Under each rotor of a small red toy aircraft, a gear pair runs in a pod that is open at the bottom. This part closes it. Datum: the pod's lower edge and the rotor axis.

- Pod edge: a 13.2 mm radius about the axis, running tangentially into a 6.85 mm radius centred 13.5 mm inboard.
- Two bosses end level with the edge, 14.6 mm outboard and 20.5 mm inboard. They are under 3.9 mm across, with pilot holes 5.6 mm deep for 1.7 × 6 mm screws with 3.2 mm heads.
- The 22.5 mm gear wheel reaches 0.3 mm below the edge, its shaft 1.7 mm, and the pinion, 13 mm inboard, 1 mm.
- Keep fingertips out, but let air reach the motor.
- Removable by the owner for gear changes.
- 800,000 a year, from a straight-pull mould.

The shaft's end sets the depth. I put the inside of the floor 2 mm below the pod's edge, which leaves 0.3 mm under the shaft, and make the floor 1 mm thick. The result is a shallow cup in red ABS, like the body around it, injection moulded and parted at its rim.

The rim rises 1 mm past the pod's edge and laps it from outside, with about 0.1 mm of play, so the cover finds its own place before the screws go in. At each boss a solid post meets the boss's end face. The screw then clamps 1.2 mm of plastic against it and does not bend the floor. The heads sink into 3.5 mm recesses, 1.8 mm deep.

Six 4.8 mm holes in a ring and one of 3.6 mm under the pinion let air through. They are too small for a fingertip, and the ring leaves the middle of the floor whole for the mould's gate.

The part in CadQuery (millimetres):

```python
"""Pod cover. A shallow cup over the gears; its rim laps the pod's skirt.
The rotor axis is x = y = 0, with +x outboard and +z up; the pod's lower edge lies at z = -13."""

import math
import cadquery as cq

WALL = 1
SKIRT = (13.35, 7, -13.5)
SKIRT_END = -13
COVER_SCREWS = (14.6, -20.5)
COVER_TOP, COVER_BOTTOM, COVER_SEAT = -12, -16, -14.2
CLEAR = 1.9
BOSS_D = 3.7
HEAD_ROOM = 3.5
MODULE = 0.4
PINION_TEETH = 10
GEAR_TEETH = 55
MOTOR_AT = -MODULE * (PINION_TEETH + GEAR_TEETH) / 2


def teardrop(outline, z=0, inset=0):
    r, lobe, at = outline[0] - inset, outline[1] - inset, outline[2]
    nx = (r - lobe) / at
    ny = math.sqrt(1 - nx * nx)
    return (
        cq.Workplane("XY", origin=(0, 0, z))
        .moveTo(r * nx, -r * ny)
        .threePointArc((r, 0), (r * nx, r * ny))
        .lineTo(at + lobe * nx, lobe * ny)
        .threePointArc((at - lobe, 0), (at + lobe * nx, -lobe * ny))
        .close()
    )


def boss(d, low, high, draft):
    """A round boss, d across at its top, that widens downward by its draft."""
    bottom = d / 2 + (high - low) * math.tan(math.radians(draft))
    return cq.Workplane(obj=cq.Solid.makeCone(bottom, d / 2, high - low, cq.Vector(0, 0, low)))


def posts(d, low, high):
    """A round pin or hole at each cover screw, d across."""
    return (
        cq.Workplane("XY", origin=(0, 0, low))
        .pushPoints([(x, 0) for x in COVER_SCREWS])
        .circle(d / 2)
        .extrude(high - low)
    )


cover = (
    teardrop(SKIRT, COVER_BOTTOM, 0.05 - WALL)
    .extrude(COVER_TOP - COVER_BOTTOM, taper=-0.7)
    .faces("<Z")
    .edges()
    .chamfer(0.25)
)
screw_boss = (
    boss(BOSS_D + 2 * WALL + 0.3, COVER_BOTTOM, COVER_TOP, -0.7)
    .faces("<Z")
    .edges()
    .chamfer(0.25)
)
for x in COVER_SCREWS:
    cover = cover.union(screw_boss.translate((x, 0, 0)))

cavity = (
    teardrop(SKIRT, COVER_BOTTOM + WALL, 0.06)
    .extrude(COVER_TOP - COVER_BOTTOM, taper=-0.7)
    .cut(posts(HEAD_ROOM + 2 * WALL, COVER_BOTTOM, SKIRT_END))
    .union(posts(BOSS_D + 0.3, SKIRT_END, COVER_TOP + 1))
)

# cooling holes
vents = (
    cq.Workplane("XY", origin=(0, 0, COVER_BOTTOM))
    .polarArray(7.5, 30, 360, 6)
    .circle(2.4)
    .pushPoints([(MOTOR_AT, 0)])
    .circle(1.8)
    .extrude(WALL)
)

result = (
    cover.cut(cavity)
    .cut(posts(HEAD_ROOM, COVER_SEAT - 3, COVER_SEAT))
    .cut(posts(CLEAR, COVER_BOTTOM - 1, COVER_TOP + 1))
    .cut(vents)
)
```
